The upper end of a robot's vertical arm stage needs a cover over a belt pulley and a belt clamp, which stand up to 27 mm ahead of the stage. Take the stage's top front corner on its right side as datum. The stage is 160 mm wide, and its right cheek runs 50 mm back from the front. The pulley is 62 mm across its flanges and 38 mm wide. Its axis runs from left to right, 96 mm down and 14 mm behind the front, and its middle lies 50 mm left of the datum. Two M4 threads in that cheek lie 25 mm back, 18 and 64 mm down. A fixed air cylinder of 48 mm diameter stands beside the left side, its axis 186 mm left of the datum and 48 mm back; the stage slides past it. Keep within 50 mm ahead of the front. The stage moves at 1.6 m/s with frequent starts. 120 a year are needed.

The cover only keeps dirt and a chance touch off the clamp and the pulley's top, so 1.5 mm sheet is enough and keeps the moving mass low. It does not guard the pulley: its lower edge lies 81 mm down, 15 mm above the pulley's axis, and the point where the belt runs onto the pulley stays open to fingers. The arm must therefore run only behind an interlocked guard. It is cut by laser and folded from one blank: a front, a top and two sides. The front stands 32 mm ahead of the stage, which clears the clamp's screw heads.

The top lies on the stage's end and the right side lies on the cheek, so two M4 screws through that side locate it fully. The cover reaches 40 mm past the stage on the left. There the top and side end 18 mm behind the stage's front, 6 mm short of the air cylinder. Over the stage the top runs back to 45 mm, and so does the right side. There the top's left edge is flush with the stage and passes the cylinder at 2 mm, so it must not stand proud.

The front's lower edge has a notch 92 mm wide and 23 mm high. DC01 folds to a 1.5 mm inner radius without cracking. Tumbling takes off the burrs, and powder coat protects the steel.

CAD program (CadQuery, mm):

```python
"""Column cap.

The datum, the stage's top front corner on its right side, is at x = 50, y = -450, z = 1726.
x runs to the right, y to the rear and z up.
"""

import math

import cadquery as cq

CLEAR = {3: 3.4, 4: 4.5, 5: 5.5, 6: 6.6, 8: 9, 10: 11, 12: 13.5}
SHEET = 1.5

COLUMN_X = (-110, 50)
COLUMN_Z = (510, 1726)
COLUMN_CAP_X, COLUMN_CAP_Y, COLUMN_CAP_Z = (-150, COLUMN_X[1] + SHEET), (-482, -432, -405), (1645, COLUMN_Z[1] + SHEET)
COLUMN_CAP_NOTCH, COLUMN_CAP_SCREWS = ((-116, -24), 1668), [(-425, 1662), (-425, 1708)]

(front, short, long), (low, top), (left, right) = COLUMN_CAP_Y, COLUMN_CAP_Z, COLUMN_CAP_X
inner = SHEET  # bend radii
outer = inner + SHEET
start = front + outer  # where the flanges leave their bends
root = top - outer  # where the top bend leaves the base

# Base with its two side flanges
cap = (
    cq.Workplane("XY", origin=(0, 0, low))
    .moveTo(left + outer, front)
    .lineTo(right - outer, front)
    .tangentArcPoint((right, start), relative=False)
    .lineTo(right, long)
    .lineTo(right - SHEET, long)
    .lineTo(right - SHEET, start)
    .tangentArcPoint((right - outer, front + SHEET), relative=False)
    .lineTo(left + outer, front + SHEET)
    .tangentArcPoint((left + SHEET, start), relative=False)
    .lineTo(left + SHEET, short)
    .lineTo(left, short)
    .lineTo(left, start)
    .tangentArcPoint((left + outer, front), relative=False)
    .close()
    .extrude(root - low)
)

# The side flanges run on past the bends, to just below the top flange
rise = top - SHEET - 0.3 - root
for x, rear in ((left, short), (right - SHEET, long)):
    cap = cap.union(
        cq.Workplane("XY", origin=(x, start, root)).box(SHEET, rear - start, rise, centered=False)
    )

# Top flange
diagonal = math.sqrt(0.5)
bend = (
    cq.Workplane("YZ", origin=(left + outer, 0, 0))
    .moveTo(front, root)
    .threePointArc((start - outer * diagonal, root + outer * diagonal), (start, top))
    .lineTo(start, top - SHEET)
    .threePointArc((start - inner * diagonal, root + inner * diagonal), (front + SHEET, root))
    .close()
    .extrude(right - left - 2 * outer)
)
flange = (
    cq.Workplane("XY", origin=(0, 0, top - SHEET))
    .polyline([
        (left, start), (right, start), (right, long),
        (COLUMN_X[0], long), (COLUMN_X[0], short), (left, short),
    ])
    .close()
    .extrude(SHEET)
    .edges("|Z")
    .edges(cq.selectors.NearestToPointSelector((COLUMN_X[0], short, top - SHEET / 2)))
    .fillet(3)
)
cap = cap.union(bend).union(flange)

# Notch in the lower edge of the base
(notch_left, notch_right), notch_top = COLUMN_CAP_NOTCH
notch = (
    cq.Workplane("XZ", origin=(0, front, 0))
    .center((notch_left + notch_right) / 2, (low - 10 + notch_top) / 2)
    .rect(notch_right - notch_left, notch_top - (low - 10))
    .extrude(-SHEET)
    .edges("|Y")
    .fillet(4)
)
cap = cap.cut(notch)

# Screw holes in the right flange
screws = (
    cq.Workplane("YZ", origin=(right, 0, 0))
    .pushPoints(COLUMN_CAP_SCREWS)
    .circle(CLEAR[4] / 2)
    .extrude(-SHEET)
)
cap = cap.cut(screws)

result = cap
```
